This cover closes a small quadcopter above its battery tray and carries the satellite receiver. Datum: centre of the tray's top, x aft, z up, in mm.
- Tray: 109 x 54.6, ends bowed out to 112.6, corners widening to 68.6. M2 threads below it at (±48.5, ±27.6). Locating ribs 1.2 high, outer faces at y ±25.7; rails 4 high beside the battery.
- Plug bridge: x -46.8 to -37, 25.2 wide, 16 high.
- Battery: 38.6 wide, 24.2 high, upper edges R7, slides out aft. Its tail fills the space behind a plane through x 45.5, z 3.2 that leans 32.5° forward.
- Battery hook: sprung, 12 wide, 1.7 above the battery, rear face at x 29.4. Catch it; press it down on entry.
- Receiver: 39 x 31 board at z 27.6, M2 holes (±16.6, ±12.3), 27 x 26 of parts beneath, lead at x -8.
- Antenna cap: removable, inside 41 x 33.4; two 14 long barbs, tips at y ±16.1, z 26.8.
- 20 a year.

The cover has to guide the battery, hold its hook and carry the receiver in one thin shell. At 20 a year I sinter it in PA12, roof up, which allows the inner ribs and the undercut beads without tooling.

The walls are 1.3 mm, and 1 mm at the flat shoulders. Three pairs of 1.2 mm ribs stand 0.3 mm off the battery's sides and start above the tray's rails. Behind x 29.8 the roof comes down to 0.3 mm above the battery, over a width of 16 mm. That lip overlaps the hook by 1.4 mm, but only the lowest 0.9 mm of its front face is upright. Above that the rear wall leans forward, so a pull on the battery can press the hook down 0.5 mm before the upright part holds it. To hold the full 1.4 mm, that wall's inner face must be cut upright at x 29.8 up to z 26.2, 0.3 mm above the hook, over a width of 14 mm; the wall keeps 0.9 mm at its thinnest there. The lip's rear edge presses the hook down on entry.

The receiver sits on a 40.4 x 31.8 mm plinth with a 27 x 26 mm window for its parts and four short M2 inserts. Beads 28 mm long flank the board and overlap the cap's barbs by 0.4 mm. They slope on both faces, so the cap snaps on and can be pried off. Four countersunk M2 holes in the corner lugs take the screws to the threads below.

CAD program (CadQuery, mm):

```python
"""Top cover. Heights count from the ground: the tray's top, the brief's datum, lies at z 68."""

import math
import cadquery as cq

DIAGONAL = 275
MOTOR_XY = DIAGONAL / 2 * math.cos(math.radians(45))
ARM_ANGLE = 55  # to the body's length
CORNERS = {"front left": (-1, -1), "front right": (-1, 1), "rear right": (1, 1), "rear left": (1, -1)}
SIDES = (-1, 1)
TRAY_TOP = 68
LUG_TOP = 71.2
WALL = 1.3
THIN = 1.0
RIB = 1.2
PLAY = 0.3  # sliding
FIT = 0.15  # seated
LEAD_IN = 0.3
M2_CLEAR = 2.4
M2_SINK = 4.5  # ISO 10642 head
INSERT_D = 3
SHORT_INSERT_L = 2.5
BODY_HALF = 27.3
BODY_END, BODY_BULGE, BODY_END_HALF = 54.5, 56.3, 19
LUG = [(35.5, BODY_HALF), (39.5, 34.3), (47, 34.3), (BODY_END, 29)]
LUG_R, LUG_EDGE = 3, 0.7
LUG_BLEND = [(-0.1, 2.1), (0.5, 0.9), (1.4, 0.1), (2.8, -1.2)]  # the cove between lug and dome: height over the lug, and how far it stands out
SKIN = [(68, 27.7, 56, 25, 56, 23), (74, 27, 55.6, 26, 55.8, 24), (80, 25.6, 54, 27, 54.8, 26), (85.5, 23.8, 51.4, 26, 52.8, 26),
        (90, 21.4, 47.4, 23, 49.6, 23), (93.3, 17.3, 42, 17, 45, 16), (95.2, 11.3, 35, 12, 39.5, 11), (95.8, 5, 29, 6, 34, 6)]
SKIN_FULLNESS = 2.6
FLANK_LEAN = 16.3  # flat flanks, from upright
SHOULDER, SHOULDER_LEAN = (22.4, 88.5), 48.5  # flat shoulders: their lower crease across and up, and their lean from upright
MOUTH_X, MOUTH_LEAN = 45.5, 32.5  # the cover's rear face at the lugs, and its lean
GUIDE_RIBS_X = (-26, 2, 27)
LIP_X, LIP_HALF = 29.8, 8  # the lip that the battery's hook catches
CAP_R = 4
CAP_TOP = 100
CAP_WALL = 1
PLINTH_L, PLINTH_W, PLINTH_TOP = 40.4, 31.8, 95.6
WINDOW_L, WINDOW_W = 27, 26  # room for the receiver's underside
BEAD_L, BEAD_OUT, BEAD_RAMP = 28, 0.6, 1  # both its faces slope, so that the cap can be pried off
BARB_CATCH = 0.4
GNSS_W = 31
GNSS_T = 0.8
GNSS_HOLES = [(x * 16.6, y * 12.3) for x in SIDES for y in SIDES]
COVER_SCREW = (85, 0)
RAIL_H = 4
PACK_HALF, PACK_TOP, PACK_R, PACK_FRONT = 19.3, 92.2, 7, -35.5
PACK_CHAMFER = 2
GNSS_PORT = (-8, 7)
ARM_PLACES = [cq.Location((sx * MOTOR_XY, sy * MOTOR_XY, 0), (0, 0, 1), math.degrees(math.atan2(-sy * math.sin(math.radians(ARM_ANGLE)), -sx * math.cos(math.radians(ARM_ANGLE)))))
              for sx, sy in CORNERS.values()]


def on_arms(spots):
    """Places along an arm, in the body's plan, for all four arms."""
    return [(arm * cq.Location((*spot, 0))).toTuple()[0][:2] for arm in ARM_PLACES for spot in spots]


def level(z):
    return cq.Workplane("XY", origin=(0, 0, z))


def block(xs, ys, zs):
    """A rib, pad or pocket between two values on each axis."""
    return cq.Workplane("XY", origin=(xs[0], ys[0], zs[0])).box(*(b - a for a, b in (xs, ys, zs)), centered=False)


def rounded_block(length, width, r, low, high):
    """A centred block with rounded upright edges."""
    return level(low).rect(length, width).extrude(high - low).edges("|Z").fillet(r)


def both(half):
    return (-half, half)


def beyond(origin, x_dir, normal, offset=0.0):
    """All that lies past a plane, as a tool to cut with."""
    return cq.Workplane(cq.Plane(origin, x_dir, normal)).workplane(offset=offset).rect(400, 400).extrude(200)


def countersinks(part, spots, top, low):
    """Countersunk holes, with room for the heads above them."""
    return (
        part.copyWorkplane(level(top))
        .pushPoints(spots).cskHole(M2_CLEAR, M2_SINK, 90, top - low)
        .pushPoints(spots).circle(M2_SINK / 2).cutBlind(top - low)
    )


def insert_holes(part, spots, face, length, past):
    """Holes for heat-set inserts, downward from a face: a lead-in, the seat, and a step that stops the insert, with room past it for the melt and the screw."""
    return (
        part.copyWorkplane(level(face))
        .pushPoints(spots).cskHole(INSERT_D, INSERT_D + 2 * LEAD_IN, 90, length)
        .pushPoints(spots).hole(M2_CLEAR, length + past)
    )


def body_outline(z, inset=0.0):
    """The body in plan with its four lugs."""
    quarter = [*LUG, (BODY_END, BODY_END_HALF)]
    right = [(-x, y) for x, y in reversed(quarter)] + quarter
    left = [(-x, -y) for x, y in right]
    wire = (
        level(z)
        .polyline(right)
        .threePointArc((BODY_BULGE, 0), (BODY_END, -BODY_END_HALF))
        .polyline(left)
        .threePointArc((-BODY_BULGE, 0), (-BODY_END, BODY_END_HALF))
        .close()
        .val()
    )
    wire = wire.fillet2D(LUG_R, wire.Vertices())
    if inset:
        wire = wire.offset2D(-inset)[0]
    return level(z).add(wire).toPending()


def behind_mouth(offset=0.0):
    """All that lies aft of the leaning plane between cover and battery."""
    lean = math.radians(MOUTH_LEAN)
    return beyond((MOUTH_X, 0, LUG_TOP), (0, 1, 0), (math.cos(lean), 0, math.sin(lean)), offset)


def skin_section(z, half, nose, nose_run, tail, tail_run):
    """A level section of the upper body: straight sides, and full, rounded ends."""
    turns = [math.radians(a) for a in (0, 15, 40, 65, 90, 115, 140, 165, 180)]
    quarter = [(abs(math.sin(t)) ** (2 / SKIN_FULLNESS), math.copysign(abs(math.cos(t)) ** (2 / SKIN_FULLNESS), math.cos(t))) for t in turns]
    front, rear = [cq.Edge.makeSpline([cq.Vector(way * (end - run + run * a), half * b, z) for a, b in quarter],
                                      tangents=[cq.Vector(way, 0, 0), cq.Vector(-way, 0, 0)])
                   for way, end, run in ((-1, nose, nose_run), (1, tail, tail_run))]
    return cq.Wire.assembleEdges([
        front,
        cq.Edge.makeLine(front.endPoint(), rear.endPoint()),
        rear,
        cq.Edge.makeLine(rear.startPoint(), front.startPoint()),
    ])


def skin(wall=0.0):
    """The upper body from nose to tail; with a wall, the room inside it."""
    rise = SKIN[-1][0] - TRAY_TOP
    lean, slope = math.radians(FLANK_LEAN), math.radians(SHOULDER_LEAN)
    body = cq.Workplane(obj=cq.Solid.makeLoft(
        [skin_section(TRAY_TOP + (z - TRAY_TOP) * (1 - wall / rise), half * (1 - wall / BODY_HALF), *[size * (1 - wall / BODY_BULGE) for size in along]) for z, half, *along in SKIN]))
    for side in SIDES:
        body = (
            body
            .cut(beyond((0, side * BODY_HALF, LUG_TOP), (1, 0, 0), (0, side * math.cos(lean), math.sin(lean)), -wall))
            .cut(beyond((0, side * SHOULDER[0], SHOULDER[1]), (1, 0, 0), (0, side * math.cos(slope), math.sin(slope)), -min(wall, THIN)))
            .cut(beyond((0, side * (BODY_HALF - wall), 0), (1, 0, 0), (0, side, 0)))
        )
    return body


def pack_prism(grow=0.0):
    """The battery's straight body, larger or smaller by grow, from its front face to beyond the tail."""
    return (
        block((PACK_FRONT - grow, BODY_BULGE + 1), both(PACK_HALF + grow), (TRAY_TOP, PACK_TOP + grow))
        .faces(">Z").edges("|X").fillet(PACK_R + grow)
        .faces("<X").edges("not <Z").chamfer(PACK_CHAMFER)
    )


roof = PACK_TOP + PLAY

ribs = block((LIP_X, MOUTH_X), both(LIP_HALF), (roof, CAP_TOP))
for x in GUIDE_RIBS_X:  # guide the battery
    ribs = ribs.union(block((x - RIB / 2, x + RIB / 2), both(BODY_HALF), (TRAY_TOP + RAIL_H + PLAY, PACK_TOP - PACK_R)))

room = skin(WALL).cut(behind_mouth(-WALL)).cut(ribs)

dome = skin().cut(beyond((0, 0, LUG_TOP - LUG_EDGE - FIT), (1, 0, 0), (0, 0, -1))).cut(behind_mouth())

foot = [(low + high) / 2 for low, high in zip(*SKIN[:2])][1:]
coves = (
    cq.Workplane(obj=cq.Solid.makeLoft([skin_section(LUG_TOP + up, *[size + out for size in foot]) for up, out in LUG_BLEND]))
    .intersect(body_outline(TRAY_TOP, LUG_EDGE).extrude(CAP_TOP - TRAY_TOP))
    .cut(block(both(LUG[0][0]), both(2 * BODY_HALF), (TRAY_TOP, CAP_TOP)))
    .cut(behind_mouth())
)

# beads along the receiver's board
inside, root, top = GNSS_W / 2 + FIT, PLINTH_W / 2, PLINTH_TOP + GNSS_T
bead = (
    cq.Workplane("YZ")
    .polyline([(inside, PLINTH_TOP - BEAD_RAMP), (root, PLINTH_TOP - BEAD_RAMP), (root + BEAD_OUT, PLINTH_TOP), (root + BEAD_OUT - BARB_CATCH, top), (inside, top)])
    .close()
    .extrude(BEAD_L / 2, both=True)
)

cover = (
    body_outline(TRAY_TOP).extrude(LUG_TOP - TRAY_TOP)
    .faces(">Z").edges().fillet(LUG_EDGE)
    .union(dome)
    .union(coves)
    .cut(room)
    .union(rounded_block(PLINTH_L, PLINTH_W, CAP_R - CAP_WALL, roof, PLINTH_TOP))
    .cut(rounded_block(PLINTH_L, PLINTH_W, CAP_R - CAP_WALL, PLINTH_TOP, PLINTH_TOP + 2))
    .union(bead)
    .union(bead.mirror("XZ"))
    .cut(rounded_block(WINDOW_L, WINDOW_W, 2, roof, PLINTH_TOP))
    .cut(block((GNSS_PORT[0] - 3.5, GNSS_PORT[0] + 3.5), (0, PLINTH_W / 2 - THIN), (roof - 1, roof + 1.4)))  # way for the receiver's lead
    .cut(pack_prism(PLAY))
)
cover = insert_holes(cover, GNSS_HOLES, PLINTH_TOP, SHORT_INSERT_L, 1)
cover = countersinks(cover, on_arms([COVER_SCREW]), LUG_TOP, TRAY_TOP)

result = cover
```
